Wheels that also roll sideways carry twelve rollers each, and every roller needs an arm from the hub; that makes 48,000 arms a year. Take the wheel's centre as origin, x along the roller and y outward. The arm holds a fixed 10 mm axle on the line y = 94, from x = 24 onward, inside the roller's hollow end (radius 20 mm at x = 5, 14.5 mm at x = 24). The previous roller's nose, 9.3 mm in radius, ends at (3, 110); behind it that roller swells to a radius of 19 mm where its axis passes (-16, 99). At the hub the arm is clamped between two flat faces 8 mm apart, within 63 mm of the centre, by an M5 screw at radius 56, 105° from x, and a 6 mm dowel at radius 35, 120° from x. A kerb drop puts 3.4 kN on the roller, 24 mm beyond x = 24. Road dirt and wet are normal.

The arm must pass between two rollers, so its neck is slim and the stress high: an estimated 600 MPa at the kerb load. That rules out aluminium castings and mild steel. It is drop forged from 42CrMo4, hardened to 38 HRC, where it yields above 950 MPa, and only then machined: carbide tools still cut it, and quenching can't warp or scale the finished faces and holes. The number needed pays for forging dies.

The head and neck are 16 mm thick for strength, and the leg is 8 mm to fit the clamp. Forged sides have 6° of draft. The leg's two faces carry 1 mm of stock and are milled parallel, with a 2 mm radius where they meet the thick neck.

The axle's bore is 12.5 mm deep with a flat floor. The axle is bonded in and stands on that floor, which sets how far it sticks out. A reamed dowel hole and a close 5.1 mm screw hole fix the arm's angle, so that neighbouring rollers don't touch.

The part in CadQuery (millimetres):

```python
"""Spoke."""

import math
import cadquery as cq

LEAD = 0.5                                    # the lead-in chamfer of bores and spigots
ROLLER_C = 94
HUB_R = 63
ROLLER_AXLE_D = 10
SPOKE_W, SPOKE_LEG_W, SPOKE_SCREW_R, SPOKE_DOWEL_R, SPOKE_DOWEL_D, FORGE_STOCK = 16, 8, 56, 35, 6, 1


def polar(r, angle, x=0, y=0):
    return x + r * math.cos(math.radians(angle)), y + r * math.sin(math.radians(angle))


SIDES = (-1, 1)


def sketch(points, plane, height=0):
    """A closed outline through corners (x, y) or (x, y, radius)."""
    spots = [cq.Vector(p[0], p[1]) for p in points]
    outline = cq.Workplane(plane).workplane(offset=height)
    for k, here in enumerate(spots):
        r = points[k][2] if len(points[k]) > 2 else 0
        a, b = (spots[k - 1] - here).normalized(), (spots[(k + 1) % len(spots)] - here).normalized()
        half = math.acos(max(-1, min(1, a.dot(b)))) / 2
        start = here + a * (r / math.tan(half))
        outline = outline.lineTo(start.x, start.y) if k else outline.moveTo(start.x, start.y)
        if r:
            middle = here + (a + b).normalized() * (r / math.sin(half) - r)
            end = here + b * (r / math.tan(half))
            outline = outline.threePointArc((middle.x, middle.y), (end.x, end.y))
    return outline.close()


def inset(points, d):
    """The same corners, d further in."""
    spots, out = [cq.Vector(p[0], p[1]) for p in points], []
    hand = math.copysign(1, sum(a.cross(b).z for a, b in zip(spots, spots[1:] + spots[:1])))
    for k, here in enumerate(spots):
        a, b = (here - spots[k - 1]).normalized(), (spots[(k + 1) % len(spots)] - here).normalized()
        new = here + cq.Vector(0, 0, hand).cross(a + b) * (d / (1 + a.dot(b)))
        out.append((new.x, new.y, points[k][2] - d * math.copysign(1, hand * a.cross(b).z)))
    return out


def oblong(x0, x1, y0, y1, r=0):
    return [(x0, y0, r), (x1, y0, r), (x1, y1, r), (x0, y1, r)]


SPOKE_FACE, AXLE_FOOT = 24, 11.5
SPOKE = [(10.8, ROLLER_C + 8.5, 3), (5.6, 94.8, 20), (-5.8, 80.9, 60), (-15, 71.4, 15), (-22, 56, 20), (-23.6, 25.2, 5.4), (-12.6, 23.9, 5.4), (-8, 52, 30), (4.2, 77.2, 9), (SPOKE_FACE + 2, 86.2, 3), (SPOKE_FACE + 2, ROLLER_C + 8.5, 3)]
SPOKE_SCREW, SPOKE_DOWEL = polar(SPOKE_SCREW_R, 105), polar(SPOKE_DOWEL_R, 120)
SPOKE_LEG = cq.Plane(origin=(0, 0, 0), xDir=(*polar(1, 102), 0), normal=(*polar(1, 12), 0))      # x runs out along the leg
SPOKE_LEG_END, SPOKE_BLEND = HUB_R + 2.5, 2
SPOKE_HOLES = [(SPOKE_DOWEL, SPOKE_DOWEL_D + 0.05), (SPOKE_SCREW, 5.1)]


def forge_spoke():
    """A wide neck and head on a thin leg, with a draft of 6 degrees."""
    half, leg = SPOKE_W / 2, SPOKE_LEG_W / 2 + FORGE_STOCK
    levels = ((-half, 2), (0.5 - half, 1.1), (1.5 - half, 0.66), (0, 0), (half - 1.5, 0.66), (half - 0.5, 1.1), (half, 2))
    spoke = cq.Workplane(obj=cq.Solid.makeLoft([sketch(inset(SPOKE, d), "XY", h).val() for h, d in levels], True))
    for s in SIDES:
        side = [(0, s * leg), (SPOKE_LEG_END + 1.5, s * leg, 8), (SPOKE_LEG_END + 11, s * (half + 1)), (0, s * (half + 1))]
        spoke = spoke.cut(sketch(side, SPOKE_LEG).extrude(30, both=True))
    return spoke


def make_spoke():
    """Both sides of the leg and the head's face are milled. A dowel and a close-fitting screw set it within 0.2 degrees."""
    spoke = forge_spoke()
    for s in SIDES:
        side = oblong(0, SPOKE_LEG_END, *sorted((s * SPOKE_LEG_W / 2, s * SPOKE_W)), SPOKE_BLEND)
        spoke = spoke.cut(sketch(side, SPOKE_LEG).extrude(30, both=True))
    head = cq.Workplane("YZ", origin=(SPOKE_FACE, 0, 0))
    spoke = spoke.cut(head.center(ROLLER_C, 0).circle(SPOKE_W).extrude(3))
    spoke = (
        spoke.copyWorkplane(cq.Workplane("YZ", origin=(SPOKE_FACE, 0, 0)))
        .pushPoints([(ROLLER_C, 0)])
        .cskHole(ROLLER_AXLE_D, ROLLER_AXLE_D + 2 * LEAD, 90, depth=SPOKE_FACE - AXLE_FOOT)
    )
    for p, d in SPOKE_HOLES:
        spoke = (
            spoke.copyWorkplane(cq.Workplane("XY", origin=(0, 0, SPOKE_LEG_W / 2)))
            .pushPoints([p])
            .cskHole(d, d + 2 * LEAD, 90, depth=SPOKE_LEG_W + 2)
        )
    return spoke


result = make_spoke()
```
